- Closes the front body of a crop-spraying drone from above and holds the upper side of two arm roots.
- Datum: centreline x = 0, y toward the nose, z = 0 at the joint with the frame.
- Frame outline, right half: (90, 139), (178, 91), (241, 188), (221, 244), (140, 226), (70, 234). In the middle it runs on forward to (54, 249).
- Frame posts for 4.2 mm screws: (±116, 147), (±112, 202), (±50, 215), each with a spigot 7.4 across and 1.4 high.
- Arm roots: top faces at z = 25. Their M5 screws sit in pressed-in metal cups, 13 across and 5 long under a 15.6 flange, at (±186.1, 198.6) and (±165.5, 191.1).
- Each arm puts 1.85 kN along itself into its two cups. The arms swing backward about (±215, 207), where the hinge's bush, 18 across, and its pin's head rise to z = 29.2.
- Two antennas, 54 across, stand at (±169, 192.5). Their 2.9 mm screws are at (±162, 212.2) and (±176.4, 172.7), and their leads go down at (±151.4, 186).
- A warm power board below needs air through an 88 × 31 membrane.
- Outdoors, wet; 10,000 a year.

The cover is a structural half of the arm joint as well as a lid, so it is injection moulded in 30% glass-filled nylon with 3 mm walls. Ribs, 1.8 mm at their free edge, tie the screw posts to the arm seats.

Each cup bore is 12.9 mm at its narrow end, for a press fit. At 1.85 kN for two cups, the pressure is 925 / (13 × 5) = 14 MPa. Bosses bring the nylon down to the root's face at z = 25. The sides are open where the arms swing.

Wells over the six posts seat each screw head 4 mm above the joint. Recesses, 1.5 mm deep, take the posts' spigots, so shear doesn't rest on the screws; they leave 2.5 mm of nylon under the head.

Eleven slots open into a sloping scoop at the front, with the membrane behind them. The mould's core rises through these slots and shuts off on the scoop, so they need no slide. Small bosses under the shoulders take the antenna screws.

The antennas need a flat seat all round, so the shoulders' front edge rolls over by only 10 mm, the fourth value of `FRONT_ROUNDING`. Toward the nose the flat top then ends 27.7 mm from their centre, just beyond their 27 mm rim. With 14 mm it would end at 23.7 mm, and the rim would overhang it by 3.3 mm and leave a slit that lets spray in to the lead's hole.

The crown is one with the cover, so it has no screws at its rear. Two there would hold nothing, yet their pilot holes would run right through the roof above the power board, where only the screws would keep the rain out.

The model is in build123d.

```python
"""Front cover. The joint with the frame lies at z = 596 here."""

import functools
import math
from build123d import *

DRAFT = 1.5
BORE_DRAFT = 0.6
CORE_DRAFT = 2.5
SHUT_DRAFT = 4
WALL = 3
CLEAR = {2.5: 2.9, 3: 3.4, 4: 4.5, 5: 5.5}
PILOT = 2.4
RIB_EDGE = 1.8
POST_SEAT = 4
POST_SPIGOT = (7.4, 1.4)  # takes the shear between a frame and its cover
SWEEP = 20
MOTOR_ROLL = 6
PIVOT_X, PIVOT_Y = 215, 207
FRONT_Z, REAR_Z = 596, 468
NOSE_Y, NOSE_Z = 297, 575
TAIL_Y, TAIL_Z = -273, 506
LONG_ARM, SHORT_ARM = 660, 405
ARMS = {
    "front right": ((PIVOT_X, PIVOT_Y, FRONT_Z), SWEEP, 180, LONG_ARM, MOTOR_ROLL, 1, 60, (27, 35)),
    "front left": ((-PIVOT_X, PIVOT_Y, FRONT_Z), 180 - SWEEP, 0, LONG_ARM, -MOTOR_ROLL, -1, -87, (42, 31)),
    "rear right": ((PIVOT_X, -PIVOT_Y, REAR_Z), -SWEEP, 0, LONG_ARM, -MOTOR_ROLL, -1, -138, (40, 22)),
    "rear left": ((-PIVOT_X, -PIVOT_Y, REAR_Z), 180 + SWEEP, 180, LONG_ARM, MOTOR_ROLL, 1, -61, (4, 4)),
    "nose": ((0, NOSE_Y, NOSE_Z), 90, -90, SHORT_ARM, 0, 1, 74, (1, 21)),
    "tail": ((0, TAIL_Y, TAIL_Z), 270, -90, SHORT_ARM, 0, -1, -71, (15, 5)),
}
ROOT_END = 19
CHEEK_OUT = 25
ROOT_SCREWS = [(-30, -2), (-52, -2)]
CUP_D = 13
CUP_FLANGE = 15.6
CUP_L = 5
BUSH_FLANGE = 18
SHOULDER_H, ROOT_GAP = 31, 26.6
FRONT_PLAN = [(90, 139), (178, 91), (241, 188), (221, 244), (140, 226), (70, 234)]
FRONT_ROUNDING = [3, 3, 1, 10, 20, 20, 3]  # more than 10.7 would leave the antennas' rims overhanging
FRONT_CROWN = [(104, 145), (54, 249)]
CROWN_REAR_Z, CROWN_FRONT_Z = 648, 631
VENT_HALF, VENT_FLOOR, VENT_Y, VENT_LEAN, VENT_SLOTS, VENT_PITCH = 46, 602, 240, 30, 11, 7.5
FRONT_POSTS = [(116, 147), (112, 202), (50, 215)]
FRONT_COVER_RIBS = [[(116, 120, 597), (116, 154, 597), (116, 166, 611), (116, 188, 611), (116, 196, 597), (116, 232, 597)],
                    [(0, 215, 612), (50, 215, 597)], [(50, 215, 597), (116, 211, 597)], [(60, 168, 626), (140, 168, 612), (156, 168, 597), (170, 168, 597)]]
SEAM_X = 100
RTK_AT = (-48, -2)
RTK_SCREW, RTK_LEAD = 21, -19
ADD, CUT, KEEP = Mode.ADD, Mode.SUBTRACT, Mode.INTERSECT
ALONG_X = Plane.YZ  # its x, y, z are y, z, x


def tan(degrees):
    return math.tan(math.radians(degrees))


def whole(half):
    """A symmetric outline or pattern from its right half."""
    return [*half, *((-x, *rest) for x, *rest in reversed(half))]


def rect(x0, x1, y0, y1):
    return [(x0, y0), (x1, y0), (x1, y1), (x0, y1)]


def outline(corners, r=0, inset=0, z=0, on=Plane.XY, sides=None):
    """A sketch: a polygon with corners of radius r, set in by inset all round and by sides[k] more after corner k."""
    count, points = len(corners), [Vector(*c[:2]) for c in corners]
    hand = math.copysign(1, sum(points[k - 1].cross(points[k]).Z for k in range(count)))
    ways = [(points[(k + 1) % count] - points[k]).normalized() for k in range(count)]
    starts = [p + Vector(-w.Y, w.X) * hand * (inset + (sides[k] if sides else 0)) for k, (p, w) in enumerate(zip(points, ways))]
    arcs = []
    for k in range(count):
        a, b = ways[k - 1], ways[k]
        corner = starts[k - 1] + a * ((starts[k] - starts[k - 1]).cross(b).Z / a.cross(b).Z)
        radius = corners[k][2] if len(corners[k]) > 2 else r
        radius = radius and max(radius - inset * math.copysign(1, a.cross(b).Z * hand), 0.5)
        half = math.radians(a.get_angle(b)) / 2
        arcs.append((corner - a * radius * math.tan(half), corner + (b - a).normalized() * radius * (1 / math.cos(half) - 1), corner + b * radius * math.tan(half)))
    edges = []
    for k, arc in enumerate(arcs):
        edges += [Edge.make_three_point_arc(*arc)] if (arc[2] - arc[0]).length > 0 else []
        edges.append(Edge.make_line(arc[2], arcs[(k + 1) % count][0]))
    return on.offset(z).location * Face(Wire(edges))


def prism(corners, r, z0, z1, inset=0, draft=DRAFT, on=Plane.XY, mode=ADD):
    """An extrusion from z0 to z1 that narrows by its draft."""
    if not draft:
        return extrude(outline(corners, r, inset, z0, on), z1 - z0, dir=on.z_dir, mode=mode)
    return loft([outline(corners, r, inset, z0, on), outline(corners, r, inset + abs(z1 - z0) * tan(draft), z1, on)], ruled=True, mode=mode)


def crowned(corners, r, half, inset=0, draft=BORE_DRAFT, on=Plane.XY, mode=ADD):
    """An extrusion to both sides of a parting plane, with draft each way."""
    return loft([outline(corners, r, inset + abs(z) * tan(draft), z, on) for z in (-half, 0, half)], ruled=True, mode=mode)


def block(x0, x1, y0, y1, z0, z1, r=0, on=Plane.XY, mode=ADD):
    return prism(rect(x0, x1, y0, y1), r, z0, z1, draft=0, on=on, mode=mode)


def turned(profile, spots=((0, 0),), on=Plane.XY, mode=ADD):
    """A profile of (diameter, z) revolved about the plane's normal at each spot."""
    section = Face(Wire.make_polygon([(d / 2, 0, z) for d, z in profile]))
    solid = Solid.revolve(section, 360, Axis.Z)
    return BasePartObject(Part([on.location * Pos(*spot) * solid for spot in spots]), mode=mode)


def pegs(spots, d, z0, z1, draft=DRAFT, on=Plane.XY, mode=ADD):
    """Round bosses or cored holes, d across at z0 and narrowing toward z1."""
    return turned([(0, z0), (d, z0), (d - 2 * abs(z1 - z0) * tan(draft), z1), (0, z1)], spots, on, mode)


def holes(spots, d, z0, z1, on=Plane.XY):
    return pegs(spots, d, z0, z1, 0, on, CUT)


def fold_frame(arm):
    pivot, heading, roll = ARMS[arm][:3]
    return Pos(*pivot) * Rot(Z=heading) * Rot(X=roll)


def at_root(arm, points):
    """Points of a fold's frame, seen from above, with their mirror images."""
    return whole([tuple((fold_frame(arm) * Pos(*p)).position)[:2] for p in points])


def shoulders(plan, rounding, z, way, height, inset):
    """The flat body between two arm roots, its sides rolling over into its face."""
    rolls = [*rounding[:-1], *rounding[-3::-1], rounding[-1]]
    rise = height - inset
    levels = [(0, 0), (0.35, 0.06), (0.7, 0.3), (1, 1)]
    loft([outline(whole(plan), 6, inset + f * rise * tan(CORE_DRAFT), z + way * f * rise, sides=[g * r for r in rolls]) for f, g in levels])


@functools.cache
def front_cover_skin(inset=0):
    (_, rear), (_, front) = FRONT_CROWN
    with BuildPart() as skin:
        loft([outline(whole(FRONT_CROWN), 7, inset, FRONT_Z), outline(whole(FRONT_CROWN), 7, inset + 1, CROWN_REAR_Z + 2, sides=[18, 12, 18, 1])], ruled=True)
        prism([(rear - 9, CROWN_REAR_Z), (front + 9, CROWN_FRONT_Z), (front + 9, 700), (rear - 9, 700)], 0, -150, 150, -inset, 0, ALONG_X, CUT)
        shoulders(FRONT_PLAN, FRONT_ROUNDING, FRONT_Z, 1, SHOULDER_H, inset)
        # air scoop
        loft([outline(rect(-VENT_HALF + flare, VENT_HALF - flare, VENT_Y - (up - inset * 0.7) * tan(VENT_LEAN), 280), 0, -inset, VENT_FLOOR - inset + up)
              for up, flare in ((0, 3), (60, 0))], ruled=True, mode=CUT)
    return skin.part


@functools.cache
def arm_mouth():
    """The opening in a frame for a root's end and for the folded arm, in the fold's frame."""
    with BuildPart() as mouth:
        prism([(-25.5, 0, 0), (-24, -26, 12), (9, -26, 0), (9, 26, 0), (-24, 26, 12)], 0, 12, ROOT_END + 2, draft=0, on=ALONG_X)
        crowned(rect(0, ROOT_END + 1.5, -40, 40), 0, 28, draft=SHUT_DRAFT, mode=KEEP)
        crowned([(40, 2), (40, 95), (-63, 95), (-32, 10), (8, 2)], 0, ROOT_GAP, draft=SHUT_DRAFT)
    return mouth.part


def arm_mouths(end):
    return [fold_frame(f"{end} {side}") * arm_mouth() for side in ("right", "left")]


def root_seats(end, way):
    """Cuts the arms' mouths in a frame half and gives it the bosses for the cups of the two roots."""
    z, spots = ARMS[f"{end} right"][0][2], at_root(f"{end} right", ROOT_SCREWS)
    add(arm_mouths(end), mode=CUT)
    pegs(spots, CUP_D + 7.5, z + way * 28.5, z + way * CHEEK_OUT, 10)
    holes(spots, CUP_FLANGE + 0.4, z + way * (CHEEK_OUT + CUP_L), z + way * 33)
    pegs(spots, CUP_D - 0.1, z + way * CHEEK_OUT, z + way * 33, -BORE_DRAFT, mode=CUT)
    holes(at_root(f"{end} right", [(0, 0)]), BUSH_FLANGE + 1, z, z + way * 33)


def screw_wells(spots, skin, parting, way):
    """A cover's wells over the posts."""
    add(pegs(spots, 13, parting, parting + way * 60, -1, mode=Mode.PRIVATE) & skin(1))
    pegs(spots, 9, parting + way * POST_SEAT, parting + way * 60, -1, mode=CUT)
    holes(spots, CLEAR[4], parting, parting + way * POST_SEAT)
    pegs(spots, POST_SPIGOT[0] + 0.2, parting, parting + way * (POST_SPIGOT[1] + 0.1), 5, mode=CUT)


def ribs(lines, skin, base, thin=RIB_EDGE):
    """Ribs and their mirror images, which thicken from their free edge toward the height base and end in the skin."""
    walls = []
    for line in lines:
        points, sections = [Vector(*point) for point in line], []
        across = (points[-1] - points[0]).cross(Vector(0, 0, 1)).normalized()
        for edge in points:
            foot, half = Vector(edge.X, edge.Y, base), thin / 2 + abs(edge.Z - base) * tan(BORE_DRAFT)
            sections.append(Wire.make_polygon([edge - across * thin / 2, edge + across * thin / 2, foot + across * half, foot - across * half]))
        walls.append(Solid.make_loft(sections, ruled=True))
    right = (skin(1) & (walls[0] + walls[1:])).solids()
    add([*right, *(solid.mirror(Plane.YZ) for solid in right)])


@functools.cache
def vent_slots():
    with BuildPart() as slots:
        for k in range(VENT_SLOTS):
            x = (k - VENT_SLOTS // 2) * VENT_PITCH
            prism(rect(x - 2.4, x + 2.4, VENT_Y - 16, VENT_Y - 3), 0, FRONT_Z + 1, CROWN_FRONT_Z + 1, draft=1)
    return slots.part


top = FRONT_Z + SHOULDER_H
feet = at_root("front right", [(RTK_AT[0], RTK_AT[1] + y) for y in (-RTK_SCREW, RTK_SCREW)])
with BuildPart() as cover:
    add(front_cover_skin())
    add(front_cover_skin(WALL), mode=CUT)
    ribs(FRONT_COVER_RIBS, front_cover_skin, CROWN_REAR_Z)
    root_seats("front", 1)
    add(vent_slots(), mode=CUT)
    screw_wells(whole(FRONT_POSTS), front_cover_skin, FRONT_Z, 1)
    # antenna screws and lead
    pegs(feet, 6.5, top - 2.5, top - 7)
    holes(feet, PILOT, top - 8, top + 1)
    holes(at_root("front right", [(RTK_AT[0] + RTK_LEAD, RTK_AT[1])]), 9, top - 5, top + 1)
    # mock seams beside the crown, which is one with the cover
    for x in (-SEAM_X, SEAM_X):
        add(block(x - 0.5, x + 0.5, 152, 240, FRONT_Z, top + 1, mode=Mode.PRIVATE) - front_cover_skin(0.5), mode=CUT)

result = cover.part
```
